- Keeps a shaft O-ring from being pushed onto the thin shield of the ball bearing behind it, in a pneumatic actuator.
- Datum: the bearing's face. The bearing is 24 across, and only its outer ring may take load.
- The housing bore round the O-ring is 24.6; the turning shaft collar inside it is 20.2.
- The far wall of the O-ring's space is 3.7 from the bearing face. The O-ring, 20 x 2.5, needs at least 2.7 of that.
- Air at 1.0 MPa, proof 1.5 MPa, pushes the O-ring toward the bearing.
- Damp air, some grease, 5 to 60 °C.
- 40,000 a year, two in each actuator.

A flat washer is enough, because the bearing's outer ring supports it. The air pushes on the O-ring over the whole space between collar and bore, so at proof pressure the washer passes on 1.5 x π/4 x (24.6² − 20.2²) = 232 N.

The outside is 24.4, which drops into the 24.6 bore and reaches over the bearing's outer ring. The hole is 20.5, clear of the turning collar by 0.15 all round and too narrow a gap for the rubber to creep into easily. At 0.8 thick it leaves the O-ring 2.9.

Stainless 304 stands the damp without plating. Forty thousand a year suits a compound die, which pierces and blanks in one stroke and so keeps hole and rim concentric. Tumbling then takes off the burr that would cut the O-ring.

The part in FreeCAD (millimetres):

```python
"""Back-up ring."""

import FreeCAD as App
import Part
from FreeCAD import Vector

BACKUP_D, BACKUP_BORE, BACKUP_T = 24.4, 20.5, 0.8
d = BACKUP_D
bore = BACKUP_BORE
height = BACKUP_T

result = Part.makeCylinder(d / 2, height).cut(Part.makeCylinder(bore / 2, height))
Part.show(result)
```
